Design a roof for the drives and control board at the rear of a pallet shuttle, one each for 200 shuttles a year. It keeps out dirt and chain grease. In mm, x and y are from the shuttle's middle, z above the rail:

- Electrics: x = -268 to 345, y = 400 to 502.
- Lowered deck: underside at z = 150, with a rib down to 128 between y = 403 and 418.
- Rear bulkhead: a seat at z = 144, y = 503 to 513, x = ±248, with M5 threads at x = ±80 and ±225, y = 508. Outside the seat it rises to 148.
- A greasy chain, 36 wide at x = 243, comes as near as y = 367. The board stands behind it.
- Looms enter from the front, below z = 100, on both sides of the chain.
- A chassis web stands at x = 308 and beyond, y = 386 to 394, up to z = 148.

The hood bears no load, so 1.5 mm aluminium is enough, cut by laser and folded in three bends.

Its profile follows the deck. The front part is at z = 124, 4 below the rib. Behind the rib it slopes up to 145.5, which leaves 4.5 under the deck and gives the wiring its height back. Its rear edge lies on the bulkhead's seat, where four M5 screws hold it.

The front wall ends at z = 102 so that the looms can pass. Only a tongue 52 wide runs on down to z = 20, between chain and board. It is 16 wider than the chain, so it catches what the chain throws straight back.

Two rear corners are cut away where the bulkhead rises beside its seat. One front corner is cut away at x = 304, to clear the chassis web. The front wall is bent last.

The model, in FreeCAD:

```python
"""Electrics hood. Roofs the electrics, dipping under the deck's rib; its tongue stands between the rear lift chain and the board."""

import math

import FreeCAD as App
import Part
from FreeCAD import Vector

BOTH = (-1, 1)
CLEAR = {3: 3.4, 4: 4.5, 5: 5.5, 6: 6.6, 8: 9, 10: 11, 12: 13.5}
DECK_X = 500
DECK_RIB_Y = 403
DECK_RIB_T = 15
DECK_RIB_LOW = 128
PLATE_T = 10
FLOOR_Z = 16
LIFT_WEB_Y = 386
BULKHEAD_Y = 503
BULKHEAD_OUT = BULKHEAD_Y + PLATE_T
BLOCK_X = 309
LIFT_CHAIN_X = {1: 243, -1: 283}  # to the rear shaft, to the front shaft
COVER_R = 3
COVER_Y = 671
PANEL_XS = (-268, 345)
HOOD_T, HOOD_Z, HOOD_SEAT_X, HOOD_SCREW_XS = 1.5, 144, 245, (-225, -80, 80, 225)


def outline(*corners):
    """A closed outline through (x, y) or (x, y, corner radius)."""
    points = [Vector(c[0], c[1], 0) for c in corners]
    starts, ends, arcs = [], [], []
    for k, corner in enumerate(corners):
        point = points[k]
        if len(corner) == 2:
            starts.append(point)
            ends.append(point)
            arcs.append(None)
            continue
        radius = corner[2]
        back = (points[k - 1] - point).normalize()
        ahead = (points[(k + 1) % len(points)] - point).normalize()
        half = back.getAngle(ahead) / 2
        reach = radius / math.tan(half)
        middle = point + (back + ahead).normalize() * (radius / math.sin(half) - radius)
        starts.append(point + back * reach)
        ends.append(point + ahead * reach)
        arcs.append(Part.Arc(starts[-1], middle, ends[-1]).toShape())
    edges = []
    for k, arc in enumerate(arcs):
        edges.append(Part.LineSegment(ends[k - 1], starts[k]).toShape())
        if arc:
            edges.append(arc)
    return Part.Face(Part.Wire(edges))


def window(x0, x1, y0, y1, radius):
    return outline(*((x, y, radius) for x, y in ((x0, y0), (x1, y0), (x1, y1), (x0, y1))))


def folded(path, thickness, radius):
    """The section of sheet that lies to the right of a path, with one inner radius at all bends."""
    points = [Vector(y, z, 0) for y, z in path]
    ways = [(b - a).normalize() for a, b in zip(points, points[1:])]
    near, far = [], []
    for k, point in enumerate(points):
        before, after = ways[max(k - 1, 0)], ways[min(k, len(ways) - 1)]
        mitre = (before + after).cross(Vector(0, 0, 1)) * (thickness / (1 + before.dot(after)))
        turn = before.cross(after).z
        radii = [(), ()] if abs(turn) < 1e-9 else [(radius,), (radius + thickness,)][::1 if turn > 0 else -1]
        near.append((point.x, point.y, *radii[0]))
        far.append((point.x + mitre.x, point.y + mitre.y, *radii[1]))
    return outline(*near, *far[::-1])


front, low, top, chain = LIFT_WEB_Y - 2, DECK_RIB_LOW - 4, HOOD_Z + HOOD_T, LIFT_CHAIN_X[1]
path = [(front, FLOOR_Z + 4), (front, low), (DECK_RIB_Y + DECK_RIB_T + 4, low), (DECK_RIB_Y + DECK_RIB_T + 4 + top - low, top), (BULKHEAD_OUT, top)]

section = folded(path, HOOD_T, COVER_R)
section.Placement = App.Placement(Vector(PANEL_XS[0], 0, 0), App.Rotation(Vector(1, 1, 1), 120))  # x to Y, y to Z
hood = section.extrude(Vector(PANEL_XS[1] - PANEL_XS[0], 0, 0))

cutters = []
# the looms pass beside the tongue
for face in (window(-DECK_X, chain - 26, 0, 102, 5), window(chain + 26, DECK_X, 0, 102, 5)):
    face.Placement = App.Placement(Vector(0, front, 0), App.Rotation(Vector(1, 0, 0), 90))
    cutters.append(face.extrude(Vector(0, HOOD_T, 0)))

cutters.append(window(BLOCK_X - 5, DECK_X, 0, DECK_RIB_Y + 2, 5).extrude(Vector(0, 0, top)))
for s in BOTH:
    cutters.append(window(s * HOOD_SEAT_X, s * DECK_X, BULKHEAD_Y - 1, COVER_Y, 1).extrude(Vector(0, 0, top)))
for x in HOOD_SCREW_XS:
    cutters.append(Part.makeCylinder(CLEAR[5] / 2, top, Vector(x, BULKHEAD_Y + PLATE_T / 2, 0)))

for cutter in cutters:
    hood = hood.cut(cutter)

result = hood.removeSplitter()
Part.show(result)
```
